- Dark band across the nose of a camera quadcopter. It holds two forward-looking cameras. 60,000 a year, outdoors, dry.
- Datum: x from the midline, y rearward, z up from the ground.
- Camera axes: x ±30.5, z 75.5, looking toward -y. Each camera enters from behind. Its barrel is 10 mm across; its 11.4 mm flange has its front face at y -123.6, and a flat 5.1 mm above the axis that sets roll.
- A trim ring, 11.4 mm across and 1.2 thick, lies in front of each camera with its back at y -125.1.
- The outside is flush with the nose, except that the camera barrels stand out of it. At z 75.5 the nose runs through (0, -133.5), (13, -131.6), (25, -126.5), (35, -121.5), (40, -113). Share of width and set-back of the tip elsewhere: z 68: 0.98, 3.2; z 72: 0.996, 0.8; z 79: 0.994, 0.4; z 83: 0.97, 2.4.
- The shells around it will be notched to suit. It is glued to the upper one, and the cameras and trim rings are glued into it.

Both cameras must keep their spacing and roll, so one piece carries them. It is moulded in PC-ABS with a 1.5 mm wall that follows the nose.

Each camera gets a 13.8 mm barrel with 0.8° of draft. It starts at y -126, so it stands out of the nose by about 2 mm at its axis and 7 mm at its outer side. From behind, an 11.45 mm bore takes the flange and stops at y -123.6 on a 1.5 mm lip. The lip has a 10.1 mm window for the camera's barrel. In front of it a recess of 11.7 mm takes the trim ring. A key at the top of each bore lies 0.04 mm from the flange's flat, so the camera goes in only one way up.

The band is 13 mm high beside the cameras and narrows to about 5 mm at the midline, where it has nothing to hold. Bore and barrel both lie along y, so the tool opens in that direction without slides.

The part in CadQuery (millimetres):

```python
"""Nose bezel."""

import math
import cadquery as cq

WALL = 1.5
CHIN = 63.0
NOSE_SEAM = 75.5
NOSE_PLAN = [(0, -133.5), (13, -131.6), (25, -126.5), (35, -121.5), (40, -113), (42.3, -96), (42.5, -78), (41.7, -60), (38, -42), (31, -24), (20, -13), (0, -10)]
CROWN = [(NOSE_SEAM, 1, 0), (79, 0.994, 0.4), (83, 0.97, 2.4), (86.5, 0.925, 7), (90, 0.83, 17), (93.3, 0.68, 33), (95.7, 0.52, 50), (97.2, 0.37, 66), (98, 0.22, 80)]  # z, share of the width, set-back
JAW = [(NOSE_SEAM, 1, 0), (72, 0.996, 0.8), (68.5, 0.983, 2.8), (65.8, 0.958, 6), (64, 0.92, 9.6), (63.2, 0.875, 12.6), (CHIN, 0.84, 14.4)]
EYE_X, EYE_Y, EYE_D, EYE_RING = 30.5, -126.0, 13.8, 11.4
WINDOW_D = 10.1
CAMERA_FLAT = 5.1  # a flat on each vision camera's flange sets its roll


def tan(degrees):
    return math.tan(math.radians(degrees))


def rod(a, b, d, draft):
    """A round bar from a to b: d across at a, and tapering toward b."""
    way = cq.Vector(b) - cq.Vector(a)
    return cq.Workplane(obj=cq.Solid.makeCone(d / 2, d / 2 - way.Length * tan(draft), way.Length, cq.Vector(a), way))


def mirrored(half):
    """A whole outline from its left half."""
    return half + [(-x, *rest) for x, *rest in reversed(half) if x]


def loop(points):
    edge = cq.Edge.makeSpline([cq.Vector(p) for p in points], periodic=True, parameters=list(range(len(points) + 1)))
    return cq.Wire.assembleEdges([edge])


def nose_contour(z, share, setback, wall=0.0):
    tip, rear, half = NOSE_PLAN[0][1], NOSE_PLAN[-1][1], max(x for x, _ in NOSE_PLAN)
    front, back = tip + setback + wall, rear - setback * 0.13
    left = [(x * share * (1 - wall / half), back + (y - rear) * (back - front) / (rear - tip), z) for x, y in reversed(NOSE_PLAN)]
    return loop(left + [(-x, y, z) for x, y, _ in reversed(left[1:-1])])


def bezel_front():
    top, bottom = NOSE_SEAM + EYE_D / 2 - 0.4, NOSE_SEAM - EYE_D / 2 + 0.4
    half = [(12.5, NOSE_SEAM), (25.5, bottom), (EYE_X, bottom), (EYE_X, top), (25, top), (13, top - 1.4)]
    start = EYE_Y + 9.5
    return cq.Workplane("XZ", origin=(0, start, 0)).polyline(mirrored(half)).close().extrude(start + 150)


def eye_plane(x, y):
    """A workplane square to an eye's axis, facing forward."""
    return cq.Workplane("XZ", origin=(x, y, NOSE_SEAM))


def camera_key(x, depth=0.8):
    """Lies against the flat of a vision camera's flange."""
    at = EYE_Y + 2.4 + depth
    low = CAMERA_FLAT + 0.04
    key = eye_plane(x, at).center(0, low).box(6, 8 - low, depth + 0.4, centered=(True, False, False))
    return key.intersect(eye_plane(x, at).circle((EYE_D - 1) / 2).extrude(depth + 0.4))


def brow_band(wall):
    """A slice of the nose from z 68 to 83, made smaller by a wall."""
    rows = ((68, 0.98, 3.2), JAW[1], *CROWN[:3])
    return cq.Workplane(obj=cq.Solid.makeLoft([nose_contour(*row, wall) for row in rows]))


bezel = brow_band(0).intersect(bezel_front()).cut(brow_band(WALL))
for x in (EYE_X, -EYE_X):
    bezel = (
        bezel.union(rod((x, EYE_Y, NOSE_SEAM), (x, EYE_Y + 10, NOSE_SEAM), EYE_D, 0.8))
        .cut(eye_plane(x, EYE_Y + 10).circle(WINDOW_D / 2).extrude(14))
        .cut(rod((x, EYE_Y + 2.4, NOSE_SEAM), (x, EYE_Y + 11, NOSE_SEAM), 11.45, -0.7))
        .cut(eye_plane(x, EYE_Y + 0.9).circle((EYE_RING + 0.3) / 2).extrude(4.9))
        .union(camera_key(x, 1.6))
    )

result = bezel
```
